- Connects a flexible air hose to a flat steel wall, either a 1.9 mm sheet floor or the 3 mm side of a square tube.
- Datum: the wall's outer face and the opening's centre. The opening is cut to suit the part's bore.
- Hose: polyurethane, bore 50 mm. Its end stops 5 mm from the wall.
- Hose clamp: 9 mm wide, its middle 20 mm from the wall.
- Blower air at up to 2 kPa. The bore should take as little of the hose's area as possible.
- The joint to the wall must be airtight.
- Indoor workshop, inside a machine base.
- 640 a year.

Pressure is no load here: 2 kPa on this bore is about 3 N. What counts is a tight hose, an airtight joint and a wide bore.

Plain round tube of 50 mm fits the hose without machining. I saw it from mild steel with a 2 mm wall. That leaves a 46 mm bore, 85% of the hose's area, and the wall is close to the 1.9 mm sheet, so both heat alike when the tube is welded on round its opening. It is painted after welding.

The length is 40 mm. The hose covers 35 mm of it, and the tube runs 15.5 mm past the clamp, so the clamp always squeezes the hose against metal. A rolled bead would hold more pressure, but at 2 kPa it is not worth another operation.

The model, in CadQuery:

```python
"""Spigot. The origin is the middle of the tube, on its axis and 20 mm from the wall's face; z runs along the tube, and either end may be welded to the wall."""

import cadquery as cq

SPIGOT_D = 50
SPIGOT_WALL = 2
SPIGOT_L = 40

result = (
    cq.Workplane("XY")
    .workplane(offset=-SPIGOT_L / 2)
    .circle(SPIGOT_D / 2)
    .circle(SPIGOT_D / 2 - SPIGOT_WALL)
    .extrude(SPIGOT_L)
)
```
